The upright of a tote-lifting robot guides a carriage that pulls it forward with 175 Nm. In mm from the floor under the axle (x right, y rearward, z up): foot at z 44, cap at z 972 on four M5 screws. A back plate bears at y 433 (M6 at x ±22, z 56, 110, 164; two 5 mm dowels), up to z 176. A motor plate, 100 wide, lies at y 342 (M5 at x ±44.5, z 60, 115, 170, 215; dowels at z 148); a face cover above it slides in from the top. Two size 15 rails, 840 long, sit at x ±22, y 416 from z 65, with M4 screws every 60. The 8 mm carriage plate leaves both sides at y 384, from z 102 to 892. Blocks for the belt are screwed on from behind at x ±22: M8 at z 915, M6 at z 956 with 4 travel each way. Leads and two sensors run between the rails, two switch boxes sit behind, and belt tension is checked from the left at z 194. Dusty halls, 400 a year.

Almost everything here runs the full height, so an extrusion does most of the work: 6063-T6, open at the front, 100 mm wide, sawn to 928 mm. Its section has grooves for the face cover, ports for the cap's screws and a channel for leads between the rails.

The back wall is 17 mm thick behind the rails, enough for M4 threads 12 mm deep. An extruded face isn't straight enough for rails, so 2 mm of stock is milled off. One shoulder locates the right rail; the left one aligns to the carriage.

The carriage leaves through slots 11 mm wide, from z 70 to 910, with room for felt. They are milled before the seats, so that the section has settled when the seats are cut.

The slots have a price. Over 840 mm they part the front of each leg from the back wall, so the column is far less stiff than its full section. Its lean under 175 Nm has to be measured.

CAD program (CadQuery, mm):

```python
"""Column."""

import cadquery as cq

LEDGE_Z = 44
MAST_X = 50
MAST_BACK = 433
MAST_TOP = 980
CAP_T = 8
COLUMN_FOOT = LEDGE_Z
COLUMN_TOP = MAST_TOP - CAP_T
SLOT_Y = 384
SLOT_W = 11
SLOT_Z = (70, 910)
SIGHT_Y = 366
SIGHT_Z = 194
SIGHT_D = 19
LEG_T, LEG_Y, LEG_BOSS_X, HOOK_Y, SEAT_Y, SEAT_STOCK, CHANNEL_X, CHANNEL_Y = 4, 342, 39.5, (356, 360), 416, 2, 14, 427
CAP_PORTS = [(s * 44, y) for s in (-1, 1) for y in (367, 426)]
GUIDE_X = 22
GUIDE_W = 15
GUIDE_Z = 65
GUIDE_PITCH = 60
GUIDE_HOLES = 14
SEAT_X = (-GUIDE_X - GUIDE_W / 2 - 0.5, GUIDE_X + GUIDE_W / 2)  # both seats are milled in one cut; the right rail lies against its shoulder
TOWER_SCREW_Z = (56, 110, 164)
TOWER_DOWEL_Z = (76, 134)
DOWEL_EASY = 5.05
PULLEY_Z = 148
PLATE_SCREW_X = 44.5
PLATE_SCREW_Z = (60, 115, 170, 215)
CLIP_X = 10
LEAD_SLOT_L = 20
LEAD_SLOT_W = 7
TENSION_TRAVEL = 4
TENSION_SINK_W = 13
TENSION_SINK = 5
IDLER_SCREW_Z = 956
STOP_BLOCK_H = 16
BUFFER_L = 15
FLAG_H = 120
FORK_Z, FORK_LOW, STROKE = 480, 298, 600  # the forks' height as drawn, their lowest height, and the stroke
OVERTRAVEL, SLOW_ZONES = 5, (100, 30)  # the buffers stand so far beyond the stroke; a sensor slows the lift so far before each end, the lower one while a person's foot under the tote still has 130 of room
LIFT_RANGE = (FORK_LOW - FORK_Z, FORK_LOW + STROKE - FORK_Z)
LIFT_STOPS = (LIFT_RANGE[0] - OVERTRAVEL, LIFT_RANGE[1] + OVERTRAVEL)
CARRIAGE_H = 180
CARRIAGE_DROP = 11
CARRIAGE_Z = FORK_Z - CARRIAGE_DROP - CARRIAGE_H / 2
STOP_BLOCK_Z = CARRIAGE_Z + LIFT_STOPS[1] + CARRIAGE_H / 2 + BUFFER_L
RELEASE_Z = 660
RELEASE_SCREW = 27
STOP_BOX_Z = 760
STOP_BOX_SCREW = 37
PITCH = {3: 0.5, 4: 0.7, 5: 0.8, 6: 1.0, 8: 1.25}
CLEAR = {3: 3.4, 4: 4.5, 5: 5.5, 6: 6.6, 8: 9}
SIDES = (-1, 1)


def outline(corners):
    """A sketch from corners (u, v) or (u, v, radius)."""
    points = [c[:2] for c in corners]
    sketch = cq.Sketch().polygon([*points, points[0]])
    for u, v, radius in (c for c in corners if len(c) > 2):
        sketch = sketch.reset().vertices(cq.selectors.NearestToPointSelector((u, v, 0))).fillet(radius)
    return sketch.reset()


def both_sides(half):
    """An outline that is symmetric about u = 0, from its right half."""
    return [*half, *[(-c[0], *c[1:]) for c in reversed(half)]]


def bores(points, y, profile):
    """The same stepped hole, (diameter, depth) from its mouth on, from y towards the back at each point (x, z)."""
    tool = (
        cq.Workplane("XY")
        .polyline([(0, 0), *[(d / 2, depth) for d, depth in profile]])
        .close()
        .revolve(360, (0, 0, 0), (0, 1, 0))
        .val()
    )
    return cq.Compound.makeCompound([tool.moved(cq.Location((x, y, z))) for x, z in points])


def tapped(points, y, m, depth):
    """Blind threads, with the tap drill three pitches deeper."""
    core, deep = m - PITCH[m], depth + 3 * PITCH[m]
    return bores(points, y, [(m, 0), (m, depth), (core, depth), (core, deep), (0, deep + 0.3 * core)])


def blind(points, y, d, depth):
    return bores(points, y, [(d, 0), (d, depth), (0, depth + 0.3 * d)])


def from_back(points):
    """Points (x, z) on the back of the mast; extrusions go forward into it."""
    return cq.Workplane("XZ", origin=(0, MAST_BACK, 0)).pushPoints(points)


def mirrored(x, z):
    return [(s * x, z) for s in SIDES]


MAST_UNIT_SCREWS = [(0, z + k * half) for z, half in ((RELEASE_Z, RELEASE_SCREW), (STOP_BOX_Z, STOP_BOX_SCREW)) for k in SIDES]
TOWER_SCREWS = [p for z in TOWER_SCREW_Z for p in mirrored(GUIDE_X, z)]
TOWER_DOWELS = [(s * GUIDE_X, z) for s, z in zip(SIDES, TOWER_DOWEL_Z)]
GUIDE_SCREW_Z = [GUIDE_Z + (k + 0.5) * GUIDE_PITCH for k in range(GUIDE_HOLES)]
SENSOR_Z = [CARRIAGE_Z + end - k * (zone - FLAG_H / 2) for k, end, zone in zip(SIDES, LIFT_RANGE, SLOW_ZONES)]
SENSOR_SCREWS = [(0, z + k * 10) for z in SENSOR_Z for k in SIDES]
PLATE_SCREWS = [p for z in PLATE_SCREW_Z for p in mirrored(PLATE_SCREW_X, z)]
PLATE_DOWELS, PLATE_DOWEL_DEPTH = mirrored(PLATE_SCREW_X, PULLEY_Z), 10
STOP_BLOCK_SCREWS = mirrored(GUIDE_X, STOP_BLOCK_Z + STOP_BLOCK_H / 2)
LEAD_SLOTS = [(-CLIP_X, z) for z in (RELEASE_Z, STOP_BOX_Z)]


def column_profile():
    """Two thick-edged legs with a groove for the face cover, two rail seats with a hollow cell beside each, a cable channel between them, and four screw ports."""
    leg, raw = MAST_X - LEG_T, SEAT_Y - SEAT_STOCK
    length = COLUMN_TOP - COLUMN_FOOT
    section = outline(both_sides([
        (CHANNEL_X, CHANNEL_Y, 2), (CHANNEL_X, raw, 0.5), (leg, raw, 2), (leg, 376, 1),
        (LEG_BOSS_X, 372, 1), (LEG_BOSS_X, HOOK_Y[1], 1), (leg - 2, HOOK_Y[1], 1), (leg - 2, HOOK_Y[0], 1),
        (LEG_BOSS_X, HOOK_Y[0], 0.5), (LEG_BOSS_X, LEG_Y, 0.5), (MAST_X, LEG_Y, 0.5), (MAST_X, MAST_BACK, 5),
    ]))
    cells = (
        cq.Workplane("XY", origin=(0, 0, COLUMN_FOOT))
        .pushPoints([(s * 34.5, (SEAT_Y + MAST_BACK) / 2) for s in SIDES])
        .rect(8, 9)
        .extrude(length)
        .edges("|Z")
        .fillet(2)
    )
    ports = (
        cq.Workplane("XY", origin=(0, 0, COLUMN_FOOT))
        .pushPoints(CAP_PORTS)
        .circle((5 - PITCH[5]) / 2)
        .extrude(length)
    )
    return (
        cq.Workplane("XY", origin=(0, 0, COLUMN_FOOT))
        .placeSketch(section)
        .extrude(length)
        .cut(cells)
        .cut(ports)
    )


part = column_profile()
part = part.cut(
    cq.Workplane("YZ")
    .center(SLOT_Y, sum(SLOT_Z) / 2)
    .slot2D(SLOT_Z[1] - SLOT_Z[0], SLOT_W, 90)
    .extrude(MAST_X, both=True)
)
part = part.cut(
    cq.Workplane("YZ", origin=(-MAST_X, 0, 0))
    .center(SIGHT_Y, SIGHT_Z)
    .circle(SIGHT_D / 2)
    .extrude(MAST_X - LEG_BOSS_X)
)
part = part.cut(
    cq.Workplane("XY", origin=(0, 0, COLUMN_TOP))
    .pushPoints(CAP_PORTS)
    .circle(5 / 2)
    .extrude(-14)
)
part = part.cut(
    cq.Workplane("XY")
    .box(SEAT_X[1] - SEAT_X[0], SEAT_STOCK, COLUMN_TOP - COLUMN_FOOT, centered=False)
    .translate((SEAT_X[0], SEAT_Y - SEAT_STOCK, COLUMN_FOOT))
)
part = part.cut(tapped([p for z in GUIDE_SCREW_Z for p in mirrored(GUIDE_X, z)], SEAT_Y, 4, 12))
for places, d in ((TOWER_SCREWS, 6), (TOWER_DOWELS, DOWEL_EASY), (STOP_BLOCK_SCREWS, CLEAR[8])):
    part = part.cut(from_back(places).circle(d / 2).extrude(MAST_BACK - SEAT_Y))
part = part.cut(tapped(PLATE_SCREWS, LEG_Y, 5, 10))
part = part.cut(blind(PLATE_DOWELS, LEG_Y, DOWEL_EASY, PLATE_DOWEL_DEPTH))
for width, depth in ((TENSION_SINK_W, TENSION_SINK), (CLEAR[6], MAST_BACK - SEAT_Y)):  # the idler is clamped from behind once the belt is tight
    part = part.cut(
        from_back(mirrored(GUIDE_X, IDLER_SCREW_Z))
        .slot2D(2 * TENSION_TRAVEL + width, width, 90)
        .extrude(depth)
    )
for places, d in ((SENSOR_SCREWS, 3), (MAST_UNIT_SCREWS, 4)):
    part = part.cut(from_back(places).circle(d / 2).extrude(MAST_BACK - CHANNEL_Y))
# the leads of the units on its back enter the channel aslant
part = part.cut(
    from_back(LEAD_SLOTS)
    .slot2D(LEAD_SLOT_L + LEAD_SLOT_W, LEAD_SLOT_W, 90)
    .extrude(MAST_BACK - SEAT_Y)
)

result = part
```
